The parking jack of an aerator has a wheel on a fork that is welded to a 19.05 mm cross shaft, and a screw swings the fork by a block beside it, which it pushes down to lift the machine and pulls up to raise the wheel. This part is one of the two cheeks that hold the block: it is welded to the shaft and takes one of the block's pivots. Seen from the shaft's centre, that pivot lies 45 mm to the rear and 14.5 mm lower when parked, and it is a 12 mm bush, 6 mm long between its flange and the block. A sheet passes 22.5 mm above the shaft's centre. Each cheek takes up to 1.4 kN, nearly upright, and swings through 22 degrees, close to wet ground. The yearly need is 200.

The bush sets the thickness: 5 mm on a 6 mm bush leaves 1 mm of play, so the block can tilt freely as the screw turns.

The holes are 47.3 mm apart, the distance between shaft and pivot. The arm is round at both ends with straight sides between, 17 mm in radius at the shaft and 13 mm at the pivot, which leaves about 7 mm of steel around each hole. The larger end stays 5.5 mm below the sheet.

Bending is worst beside the shaft's weld, 17 mm from the centre: 1.4 kN x 30 mm = 42 Nm over a section 31 mm deep, or about 53 MPa. S235 is enough.

The piece is laser-cut. The shaft's hole is 19.25 mm, close enough to hold the arm square for welding, and the pivot's hole is 12.3 mm, so that it turns on the bush. The jack is powder coated after welding.

The model, in CadQuery:

```python
"""Jack arm, laid flat: the shaft's centre is the origin and the pivot lies on +x.

JACK and JACK_LOWER are the shaft and the pivot in the machine's side view, as (forward, up).
"""

import cadquery as cq
from math import acos, atan2, cos, degrees, dist, radians, sin


def polar(start, length, angle):
    return (start[0] + length * cos(radians(angle)), start[1] + length * sin(radians(angle)))


def heading(start, end):
    return degrees(atan2(end[1] - start[1], end[0] - start[0]))


PLATE_T = 5
BUSH_D = 12
PIVOT_HOLE = BUSH_D + 0.3
SHAFT_D = 19.05
PAN_TOP = 140
BOSS_D = 35
JACK = (-150, PAN_TOP - 2 * PLATE_T - BOSS_D / 2)
JACK_LOWER = (-195, 98)


def limb(p, rp, q, rq):
    """Two circles and the tangents between them."""
    way, spread = heading(p, q), degrees(acos((rp - rq) / dist(p, q)))
    return (
        cq.Workplane("XY")
        .moveTo(*polar(p, rp, way + spread))
        .threePointArc(polar(p, rp, way + 180), polar(p, rp, way - spread))
        .lineTo(*polar(q, rq, way - spread))
        .threePointArc(polar(q, rq, way), polar(q, rq, way + spread))
        .close()
    )


length = dist(JACK, JACK_LOWER)
hub_hole = SHAFT_D + 0.2
end_hole = PIVOT_HOLE
t = PLATE_T

result = (
    limb((0, 0), round(hub_hole / 2 + 7), (length, 0), round(end_hole / 2 + 7))
    .moveTo(0, 0)
    .circle(hub_hole / 2)
    .moveTo(length, 0)
    .circle(end_hole / 2)
    .extrude(t)
)
```
